- The chassis of a warehouse robot is hinged in two halves. This part ends the tail's downward swing and holds the top of a spring that draws the tail up.
- Datum: the top of a 3 mm steel washer (11 mm hole) on the rear frame, where the part seats. An M10 thread lies in the aluminium frame below.
- Hinge axis: 90 mm ahead of the part's axis, 40.6 below the datum.
- A 12 mm steel plate on the front frame has its underside 7.4 above the datum. Its slot is 27 long, fore and aft, and 17 wide.
- The swing must end at 4.5° down, steel on steel, with up to 6 kN.
- The spring stands on the plate: 28 bore, 56 long as fitted, 318 N. A 34 × 3 washer with an 11 mm hole covers its top, held by an M10 screw.
- Dry indoor use; 1,000 a year.

The part has to pass through the slot yet catch on the plate, so it is a stepped bar: a 16 mm neck, then a 24 mm body whose shoulder is too wide for the 17 mm slot. The neck leaves 5.5 mm at each end of the slot for the swing.

The shoulder sits 27.57 above the seat, 8.2 above the plate. As the tail drops, the shoulder also moves 5 mm back, so its rear rim lands on the plate behind the slot's end. That rim is 90 + 12 mm behind the hinge and takes up the gap in 4.5°. Reckoned to the slot's side instead, 8.5 off the axis, the shoulder would sit at 27.3, and the rim would end the swing at 4.35°, 0.15° early.

All steps are round, so it is turned from C45 and zinc plated. The M10 stud is 20 long and reaches 17 mm into the aluminium. Its 8 mm undercut is weakest. The push, 12 off the axis, pries over the seat's edge. The post leans 4.5° by then, which lengthens the push's lever from 20 to 22.1: 6,000 × 22.1 / 8 = 16.6 kN, or 330 MPa, and the spring's pull adds at least 6. Normalised C45 bar of this thickness yields at about 305, so it would give way. The bar is therefore ordered quenched and tempered, which yields at about 430 and leaves about a quarter in reserve.

With the chassis straight, the body has 2 mm to spare all round inside the spring. It ends level with the spring's top, at 75.4. There an M10 thread takes the washer's screw. Two milled flats, 22 across, take a spanner.

Nothing holds the spring's foot on the plate. At 4.5° down the body has moved 5 mm back there, so it must push the foot 3 mm along. The shoulder's rim comes down 17 mm behind the slot's middle, and the 4 mm wire of a foot that stuck would lie 14 to 18 behind it: the rim would land on the wire and end the swing early. The plate must be greased under the spring, and the foot's slide tried on the first robot.

The part in FreeCAD (millimetres):

```python
"""Limiter post. It goes down through the plate's slot into the rear frame. The spring between the plate and the post's washer draws the tail up, and so presses the drive wheels down."""

import math
import FreeCAD as App
import Part
from FreeCAD import Vector

SIDES = (-1, 1)
PITCH = {3: 0.5, 4: 0.7, 5: 0.8, 6: 1, 8: 1.25, 10: 1.5}  # ISO 261 coarse threads
LEAD = 0.5  # lead-in chamfer


def polar(r, angle):
    return r * math.cos(math.radians(angle)), r * math.sin(math.radians(angle))


HINGE_X = 55
HINGE_Z = 52
HINGE_UP = 4
HINGE_DOWN = 4.5
LIMIT_X = 145
LIMIT_Z = 100
LIMIT_T = 12
LIMIT_POST = 24
LIMIT_NECK = 16
LIMIT_STUD = 20  # its undercut needs C45 quenched and tempered
LIMIT_WASHER = (34, 3)


def rod(d, z0, z1):
    return Part.makeCylinder(d / 2, abs(z1 - z0), Vector(0, 0, min(z0, z1)))


def block(x0, x1, y0, y1, z0, z1):
    return Part.makeBox(abs(x1 - x0), abs(y1 - y0), abs(z1 - z0), Vector(min(x0, x1), min(y0, y1), min(z0, z1)))


def turned(profile):
    """Revolves (radius, z) about the z axis."""
    points = [Vector(x, 0, z) for x, z in profile]
    face = Part.Face(Part.makePolygon(points + points[:1]))
    return face.revolve(Vector(0, 0, 0), Vector(0, 0, 1), 360)


def tap_drill(d):
    return round(d - PITCH[d] + 0.01, 1)


def tapped(shape, d, depth, top):
    """Blind threads down from the face at top, with three pitches of drilled hole beyond."""
    shape = shape.cut(rod(d, top, top - depth))
    return shape.cut(rod(tap_drill(d), top, top - (depth + 3 * PITCH[d])))


def stop_height(face, radius, angle):
    """The height on the rear frame at which an edge so far behind the post meets a face of the limiter plate after turning by angle."""
    c, s = polar(1, angle)
    return round(HINGE_Z + (face - HINGE_Z - (LIMIT_X + radius - HINGE_X) * s) / c, 2)


LIMIT_EDGE = LIMIT_POST / 2  # the shoulder's rear rim lands on the plate behind the slot's end
LIMIT_SEAT = stop_height(LIMIT_Z, LIMIT_WASHER[0] / 2, HINGE_UP)  # the steel washer under the post meets the plate when the tail is 4 degrees up
POST_SHOULDER = stop_height(LIMIT_Z + LIMIT_T, LIMIT_EDGE, -HINGE_DOWN) - LIMIT_SEAT
SPRING_L = 56
POST_AF = 22
POST_THREAD = 30
POST_END = LIMIT_Z + LIMIT_T + SPRING_L - LIMIT_SEAT
POST_FLATS = (POST_END - 30, POST_END - 15)

r, neck = LIMIT_POST / 2, LIMIT_NECK / 2
part = turned([(0, -LIMIT_STUD), (4, -LIMIT_STUD), (5, 1 - LIMIT_STUD), (5, -3), (4, -3), (4, 0), (neck, 0), (neck, POST_SHOULDER), (r, POST_SHOULDER), (r, POST_END - LEAD), (r - LEAD, POST_END), (0, POST_END)])
part = tapped(part, 10, POST_THREAD, POST_END)
for side in SIDES:
    part = part.cut(block(-r, r, side * POST_AF / 2, side * (r + 1), *POST_FLATS))

result = part
Part.show(result)
```
